- Housing of a small pneumatic gripper: holds the cylinder and two levers, and carries the jaw guide on its front.
- Datum: cylinder axis at the front face; x across, y rearward, z up.
- Piston: 16 mm, 5.5 mm stroke, front face at y 18.5 to 24; air to 0.7 MPa ahead of it, vented behind, where a return spring presses on the end cover with up to 21 N. Its magnet works 4 mm round switches.
- Rod: 8 mm, with an 8 x 11 x 2.2 lip seal.
- Levers: hubs 5.4 x 8.8 mm on 3 x 16 pins along z at x ±7, y 7.3; the pins must be removable. The forks swing back to y 12.5.
- Jaws: a lug on each reaches 2.3 mm into the front, out to x ±13.1 and z ±4.
- Guide: M3 screws at x ±12.75, z ±8.75; 2 mm dowels at x ±5, z -8.75.
- End cover: 18 mm, inner face at y 30.7, with a 1 mm snap ring behind. It also stops the piston at full stroke, so cover and ring must hold the air's whole push: 151 mm² at 0.7 MPa, or 106 N, the spring's share included.
- Customer: M4 pairs 26 mm apart on broad and rear faces; M5 air on a narrow side. A rear adapter has an 18 mm ring spigot, up to 2 mm long, round the end cover's 12 mm boss, and a 3 mm dowel at x -12, z 7.
- Room: 36 x 27 mm section, 37 mm long.
- 1,200 a year, 5 to 60 °C.

Aluminium 6061-T6 is light and lets the magnet's field reach the switches. At 1,200 a year, milling from extruded bar needs no mould. The block is 32 x 35 x 24 mm.

The bore, rod guide and cover seat share one axis, so they are finished in one holding, after the ports are drilled. The vent opens into a 17 mm entry. The piston seal passes it untouched, and a 20° cone then closes its lip.

The front pocket is 9 mm high, which leaves the 8.8 mm hubs 0.1 mm at each end. It steps inward as it deepens, and a floor and a rib hold each hub within 0.2 mm of its pin's line during assembly.

The pins drop in from above. Recesses 10 mm across take M4 truss screws whose heads overlap the pins. A 2.8 mm hole below each pin lets it be pushed out.

The switch grooves leave about 2.5 mm of wall to the bore. Anodising gives the rod and piston seal a hard surface.

The part in build123d (millimetres):

```python
"""Body."""

import math
from build123d import *

M3, M4, M5 = 3, 4, 5
PITCH = {M3: 0.5, M4: 0.7, M5: 0.8}
TAP_DRILL = {M3: 2.5, M4: 3.3, M5: 4.2}
RUN_OUT = 3  # pitches of drilled hole under a thread
DRILL_POINT = 140
MOUTH = 0.15  # chamfer on the mouths of holes
LEAD_IN = 0.3
WIDTH, LENGTH, THICKNESS = 32, 35, 24
BODY_EDGE = 0.4
MOUNT_X, MOUNT_Y = 13, 13
MOUNT_THREAD = 8  # M4 from both broad faces, and at the same pitch in the rear face
KEEPER_X, KEEPER_Y = 6, 2.5  # the truss screws, which seat in the body and keep the pivot pins in
KEEPER_RECESS_D, RECESS_DEPTH, RECESS_EDGE = 10, 2.5, 0.25
PIVOT_X, PIVOT_Y, PIVOT_MOUTH_D, PIVOT_MOUTH_DEPTH = 7, 7.3, 4, 4.5
PIVOT_D = 3
PIVOT_HOLE_DEPTH = 19.2
REAM_STOCK, REAM_RUN_OUT = 0.2, 0.6  # the drilled hole under a reamed one; its step stops the pin
POCKET_LENGTH, POCKET_WIDTH, POCKET_R = 29, 9, 2.1  # room for levers and jaw lugs
NEST_PLAY, NEST_RELIEF = 0.2, 3  # a floor and a rib stop each lever's hub in line with its pin
SWING_LENGTH, SWING_DEPTH = 13, 12.7  # room for the forks when closed
GROOVE_D, GROOVE_MOUTH, GROOVE_LENGTH, GROOVE_X, GROOVE_Z = 4.2, 3, 30, 8, -9.7
LOCATING_D, LOCATING_DEPTH = 18, 2  # H9, behind the snap ring; the adapter's spigot is a ring round the cover's boss
CLOCKING_D, CLOCKING_DEPTH, CLOCKING_X, CLOCKING_Z = 3, 3, -12, 7  # H7, for the adapter's dowel
BORE, ROD_D, PISTON_STROKE = 16, 8, 5.5
BORE_FLOOR_Y = 17.5
ENTRY_D, ENTRY_Y, ENTRY_ANGLE = 17, 29.4, 20  # the piston seal passes the vent untouched, then a cone closes its lip
SEAL_SECTION = 1.5
SEAL_GROOVE = 2.5
ROD_SEAL_Y = 14.2  # its heel
PORT_Y, VENT_Y, PORT_Z = 18.4, 30.3, 5.5  # staggered in the right side
PORT_THREAD, PORT_DEPTH, ORIFICE_D = 4.5, 6, 1.5  # M5 x 0.8 ports for gasket fittings
DAMPER_T = 1
PISTON_LENGTH = 4.3
PISTON_WEB = 1
MAGNET_T = 1.5
MAGNET_PLAY = 0.1
HOLDER_WALL = 0.8
COVER_PLAY = 0.15  # to the seat's floor; the spring holds the cover against the snap ring
RING_D = 19
RING_T = 1
RING_GROOVE = 1.1
BORE_END_Y = ENTRY_Y - (ENTRY_D - BORE) / 2 / math.tan(math.radians(ENTRY_ANGLE))
ROD_SEAL_ROOT = ROD_D + 2 * SEAL_SECTION
PISTON_Y = BORE_FLOOR_Y + DAMPER_T
HOLDER_Y = PISTON_Y + PISTON_WEB
HOLDER_LENGTH = PISTON_LENGTH - PISTON_WEB + MAGNET_T + MAGNET_PLAY + HOLDER_WALL
RING_Y = LENGTH - LOCATING_DEPTH - RING_T
COVER_Y = HOLDER_Y + HOLDER_LENGTH + PISTON_STROKE
SEAT_Y = COVER_Y - COVER_PLAY
RUNNING_PLAY = 0.03
LEVER_HUB_D = 5.4
NEST_X, NEST_Y = (pivot + LEVER_HUB_D / 2 + NEST_PLAY for pivot in (PIVOT_X, PIVOT_Y))
POCKET_STEPS = ((POCKET_LENGTH, PIVOT_Y), (2 * NEST_X, NEST_Y), (SWING_LENGTH, SWING_DEPTH))
RAIL_T = 6.5
RAIL_SCREW_X = 12.75
RAIL_THREAD = 8
DOWEL_X = 5
DOWEL_D = 2
DOWEL_HOLE_DEPTH = 4.2
RAIL_Z = (THICKNESS - RAIL_T) / 2
UNDER_TOP = (Align.CENTER, Align.CENTER, Align.MAX)


def pair(x, y):
    return [(-x, y), (x, y)]


def facing_rear(y):
    return Plane(origin=(0, y, 0), x_dir=(1, 0, 0), z_dir=(0, 1, 0))


def revolved(*profile):
    """A solid about z from (diameter, z) corners."""
    with BuildPart() as solid:
        with BuildSketch(Plane.XZ):
            with BuildLine():
                Polyline([(d / 2, z) for d, z in profile], close=True)
            make_face()
        revolve(axis=Axis.Z)
    return solid.part


def stepped_hole(*steps, mouth=MOUTH, pointed=True):
    """The room of a hole that goes down from z = 0 in (diameter, depth) steps."""
    first, last = steps[0], steps[-1]
    profile, top = [(0, 0)] + [(first[0] + 2 * mouth, 0)] * bool(mouth), mouth
    for d, depth in steps:
        profile += [(d, -top), (d, -depth)]
        top = depth
    point = last[0] / 2 / math.tan(math.radians(DRILL_POINT / 2)) if pointed else 0
    return revolved(*profile, (0, -top - point))


def tapped_hole(thread, depth):
    return stepped_hole((thread, depth), (TAP_DRILL[thread], depth + RUN_OUT * PITCH[thread]))


def cylinder_room():
    """Rod guide, rod seal groove, bore with its entry, cover seat and snap ring groove, about z."""
    seal_from, seal_to = ROD_SEAL_Y, ROD_SEAL_Y + SEAL_GROOVE
    ring_from, ring_to = RING_Y + RING_T - RING_GROOVE, RING_Y + RING_T
    return revolved(
        (0, SWING_DEPTH), (ROD_D + 2 * LEAD_IN, SWING_DEPTH), (ROD_D, SWING_DEPTH + LEAD_IN),
        (ROD_D, seal_from), (ROD_SEAL_ROOT, seal_from), (ROD_SEAL_ROOT, seal_to), (ROD_D, seal_to),
        (ROD_D, BORE_FLOOR_Y - LEAD_IN), (ROD_D + 2 * LEAD_IN, BORE_FLOOR_Y), (BORE, BORE_FLOOR_Y),
        (BORE, BORE_END_Y), (ENTRY_D, ENTRY_Y), (ENTRY_D, SEAT_Y), (LOCATING_D, SEAT_Y),
        (LOCATING_D, ring_from), (RING_D, ring_from), (RING_D, ring_to), (LOCATING_D, ring_to),
        (LOCATING_D, LENGTH - LEAD_IN), (LOCATING_D + 2 * LEAD_IN, LENGTH), (0, LENGTH))


top, bottom = Plane.XY.offset(THICKNESS / 2), Plane.XY.rotated((0, 180, 0)).offset(THICKNESS / 2)
rear, right = facing_rear(LENGTH), Plane.YZ.offset(WIDTH / 2)
with BuildPart() as body:
    with BuildSketch(facing_rear(0)) as section:
        Rectangle(WIDTH, THICKNESS)
        chamfer(section.vertices(), BODY_EDGE)
    extrude(amount=LENGTH)
    chamfer(body.faces().filter_by(Axis.Y).edges(), BODY_EDGE)

    # Lever pocket; reliefs in the corners of its second step leave a rib for each hub
    for length, depth in POCKET_STEPS:
        with BuildSketch(facing_rear(0)):
            RectangleRounded(length, POCKET_WIDTH, POCKET_R)
        extrude(amount=depth, mode=Mode.SUBTRACT)
    chamfer(body.faces().sort_by(Axis.Y)[0].inner_wires()[0].edges(), LEAD_IN)
    with BuildSketch(facing_rear(PIVOT_Y)), GridLocations(0, POCKET_WIDTH - NEST_RELIEF, 1, 2):
        SlotCenterToCenter(2 * NEST_X, NEST_RELIEF)
    extrude(amount=NEST_Y - PIVOT_Y, mode=Mode.SUBTRACT)

    # Cylinder, with its supply port and the spring chamber's vent
    with Locations(facing_rear(0)):
        add(cylinder_room(), mode=Mode.SUBTRACT)
    with Locations(right), Locations((PORT_Y, -PORT_Z), (VENT_Y, PORT_Z)):
        add(stepped_hole((M5, PORT_THREAD), (TAP_DRILL[M5], PORT_DEPTH)), mode=Mode.SUBTRACT)
        Cylinder(ORIFICE_D / 2, (WIDTH - ROD_D) / 2, align=UNDER_TOP, mode=Mode.SUBTRACT)

    # Pivot holes, and the recessed screws that overlap them
    with Locations(top), Locations(pair(KEEPER_X, KEEPER_Y)):
        add(stepped_hole((KEEPER_RECESS_D, RECESS_DEPTH), (M4, THICKNESS / 2), mouth=RECESS_EDGE), mode=Mode.SUBTRACT)
    with Locations(top), Locations(pair(PIVOT_X, PIVOT_Y)):
        add(stepped_hole((PIVOT_MOUTH_D, PIVOT_MOUTH_DEPTH)), mode=Mode.SUBTRACT)
        add(stepped_hole((PIVOT_D + RUNNING_PLAY, PIVOT_HOLE_DEPTH), (PIVOT_D - REAM_STOCK, THICKNESS)), mode=Mode.SUBTRACT)

    # Mounting holes
    with Locations(top, bottom), Locations(pair(MOUNT_X, MOUNT_Y)):
        add(stepped_hole((M4, MOUNT_THREAD), (TAP_DRILL[M4], THICKNESS / 2), pointed=False), mode=Mode.SUBTRACT)
    with Locations(rear), Locations(pair(MOUNT_X, 0)):
        add(tapped_hole(M4, MOUNT_THREAD), mode=Mode.SUBTRACT)
    with Locations(rear), Locations((CLOCKING_X, -CLOCKING_Z)):
        add(stepped_hole((CLOCKING_D, CLOCKING_DEPTH), (CLOCKING_D - REAM_STOCK, CLOCKING_DEPTH + REAM_RUN_OUT), mouth=LEAD_IN), mode=Mode.SUBTRACT)

    # Rail screws and dowels
    with Locations(Plane.XZ), GridLocations(2 * RAIL_SCREW_X, 2 * RAIL_Z, 2, 2):
        add(tapped_hole(M3, RAIL_THREAD), mode=Mode.SUBTRACT)
    with Locations(Plane.XZ), Locations(pair(DOWEL_X, -RAIL_Z)):
        add(stepped_hole((DOWEL_D, DOWEL_HOLE_DEPTH), mouth=LEAD_IN), mode=Mode.SUBTRACT)

    # Switch grooves
    with Locations(rear), Locations(pair(GROOVE_X, -GROOVE_Z)):
        Cylinder(GROOVE_D / 2, GROOVE_LENGTH, align=UNDER_TOP, mode=Mode.SUBTRACT)
    with BuildSketch(Plane.XY.offset(GROOVE_Z)), Locations(pair(GROOVE_X, LENGTH)):
        SlotOverall(2 * GROOVE_LENGTH - GROOVE_MOUTH, GROOVE_MOUTH, rotation=90)
    extrude(amount=-GROOVE_D, mode=Mode.SUBTRACT)

result = body.part
```
